The steering and camber links of a radio-controlled buggy are steel rods with a ball joint at each end. Turning the rod must change the link's length, so the two ends have opposite threads. This is the left-hand end; seven per car, 210,000 a year.

From the ball's centre:

- Ball: 5.8 mm across, on a stud whose hexagon begins 3.7 mm to one side. The link tilts up to 15 degrees and must come off by hand for repairs.
- Rod: M3 x 0.5, left-handed. Its tip stands 9.3 to 10 mm away and must be able to come 1 mm nearer.
- On the shortest link, the rod's own hexagon starts 19 mm away.
- Pull or push: 60 N.
- Outdoors, in grit and damp.

A joint that snaps on and off by hand needs a material that stretches, so I mould it in plain PA6 without glass. The socket is 5.9 mm across inside, with 5.39 mm mouths. Each lip therefore holds the 5.8 mm ball by about 0.2 mm all round.

The ring is 4 mm wide, which leaves 1.7 mm to the stud's hexagon for tilting. Its outside is 8.6 mm. The two sides of the ring offer at least 10 mm² between them, so 60 N makes about 6 MPa.

The 6 mm stem ends 17 mm from the ball, 2 mm short of the hexagon on the shortest link. Its hole is 9 mm deep, so the rod grips over 7 mm or more and can still be screwed in by over 1 mm. The hole is tapped left-handed after moulding.

CAD program (CadQuery, mm):

```python
"""Left rod end."""

import cadquery as cq

M3 = 3
BALL = 5.8
ROD_END_L = 17
ROD_END_HOLE = 9


def ball_eye(body):
    """A ring about x that snaps over a ball."""
    ring = cq.Workplane("YZ").circle(4.3).extrude(2, both=True).edges("%CIRCLE").fillet(0.6)
    ball = cq.Workplane("YZ").sphere(BALL / 2 + 0.05)
    mouth = cq.Workplane("YZ").circle((BALL - 0.41) / 2).extrude(3, both=True)
    return body.union(ring).cut(ball).cut(mouth)


end = (
    cq.Workplane("XZ")
    .polyline([(0, 3.4), (1.9, 3.4), (3, 8), (3, ROD_END_L), (0, ROD_END_L)])
    .close()
    .revolve(360, (0, 0, 0), (0, 1, 0))
)
end = ball_eye(end)
end = end.faces(">Z").workplane(origin=(0, 0, ROD_END_L)).hole(M3, ROD_END_HOLE)

result = end
```
